Piston rod for one of the two cylinders in an air slide. Distances run forward from the piston's front face.

- The piston has a blind M8 thread, tapped 15 mm deep.
- A rubber bumper ring, 10 mm bore and 3 mm thick, lies on the piston's face and must be held there.
- The rod slides in a 12 mm bore and a 12 mm lip seal. Over the stroke the seal runs between 13 and 92 mm.
- The seal is pushed on over the rod's front end.
- At 111 mm a coupling seats on the end face with an M6 stud, 10 mm long.
- The coupling is tightened with the rod already in its cylinder, so the rod must be held at its front end.
- Thrust 344 N, pull 265 N; no side load is intended.
- Air may be damp. 3,000 a year.

The seal runs on this surface, so it must be smooth and stay free of rust. Stainless 304 bar is turned at both ends, its flats are milled, and the shank is ground centreless to 11.95 mm, which leaves 0.05 mm in the bore.

At the piston end an M8 stud, 13 mm long, leads to a 10 mm neck of 3 mm length. The bumper sits on this neck, trapped between the piston and the full shank. The pull puts 265/31 = 8.5 MPa on the stud's 6.3 mm relief.

Two flats, 10 mm across, take a spanner at the front. They occupy the last 6 mm, and their run-outs begin after 103 mm, so the working seal never reaches them. Flats and end both run out at 30 degrees, because a sharp step would cut the seal's lip as it slides on.

The model, in FreeCAD:

```python
"""Rod. The end and both flats run out in ramps, so that the rod seal's lip slides on unharmed."""

import math
import FreeCAD as App
import Part
from FreeCAD import Vector

STROKE = 75
OUT = 19.5
OVERTRAVEL = 0.5  # left at each end before the built-in bumpers touch
ROD_D = 12
EDGE = 0.3  # broken edges
LEAD = 0.5  # lead-in chamfers
SEAL_RAMP = 30  # degrees, where seals enter the bores and slide onto the rods
BODY_L = 166
COVER_X = 130
TABLE_L = 165.5
HOME_GAP = 1  # between body and end plate
TABLE_HOME = BODY_L + HOME_GAP - TABLE_L
TABLE_X = TABLE_HOME + OUT
PLATE_X = TABLE_X + TABLE_L
SPOOL_FLANGE = 4.5
SPOOL_X = PLATE_X - SPOOL_FLANGE
STUD_D = 6
STUD_L = 10
BUMPER_BORE = 10
BUMPER_T = 3
ROD_X = COVER_X - OVERTRAVEL - BUMPER_T - STROKE + OUT  # the shoulder that the piston bears on
ROD_L, ROD_PLAY = SPOOL_X - ROD_X, 0.05
FLATS_AF, FLATS_L = 10, 6
TAIL_D, TAIL_L, TAIL_RELIEF_D, TAIL_RELIEF_L = 8, 13, 6.3, 2.5
THREADS = {STUD_D: (1, 5)}  # pitch, tap drill
DRILL_POINT = 140


def thread_for(d, entered):
    """The depths for a screw that enters so far: full thread to 0.5 beyond it, 2 pitches for the tap's lead, 1.5 for chips."""
    pitch = THREADS[d][0]
    tapped = entered + 0.5 + 2 * pitch
    return tapped, round(tapped + 1.5 * pitch, 1)


def turned(*profile):
    """The solid of a profile of (radius, z) about the z axis."""
    points = [Vector(x, 0, z) for x, z in profile]
    face = Part.Face(Part.makePolygon(points + points[:1]))
    return face.revolve(Vector(0, 0, 0), Vector(0, 0, 1), 360)


def drill(d, tapped, depth):
    """A tapped hole down from z = 0, with a broken edge at its mouth."""
    r, core = d / 2, THREADS[d][1] / 2
    point = core / math.tan(math.radians(DRILL_POINT / 2))
    return turned((0, 0), (r + EDGE, 0), (r, -EDGE), (r, -tapped), (core, -tapped), (core, -depth), (0, -depth - point))


def threaded_end(d, length, relief_d, relief_l):
    """A stud below z = 0, with a relief at its shoulder and a chamfer to the thread's root."""
    tip = (d - relief_d) / 2
    return turned((0, 0), (relief_d / 2, 0), (relief_d / 2, -relief_l), (d / 2, -relief_l), (d / 2, tip - length), (relief_d / 2, -length), (0, -length))


r, flat, run = (ROD_D - ROD_PLAY) / 2, FLATS_AF / 2, 1 / math.tan(math.radians(SEAL_RAMP))
rod = turned(
    (0, 0), (BUMPER_BORE / 2, 0), (BUMPER_BORE / 2, BUMPER_T), (r, BUMPER_T),
    (r, ROD_L - LEAD * run), (r - LEAD, ROD_L), (0, ROD_L),
)
rod = rod.fuse(threaded_end(TAIL_D, TAIL_L, TAIL_RELIEF_D, TAIL_RELIEF_L)).removeSplitter()

for side in (1, -1):
    profile = [(flat, ROD_L), (flat, ROD_L - FLATS_L), (flat + 2, ROD_L - FLATS_L - 2 * run), (flat + 2, ROD_L)]
    points = [Vector(-ROD_D, side * y, z) for y, z in profile]
    face = Part.Face(Part.makePolygon(points + points[:1]))
    rod = rod.cut(face.extrude(Vector(2 * ROD_D, 0, 0)))

# bushing thread
tapped, depth = thread_for(STUD_D, STUD_L)
rod = rod.cut(drill(STUD_D, tapped, depth).translated(Vector(0, 0, ROD_L)))

result = rod
Part.show(result)
```
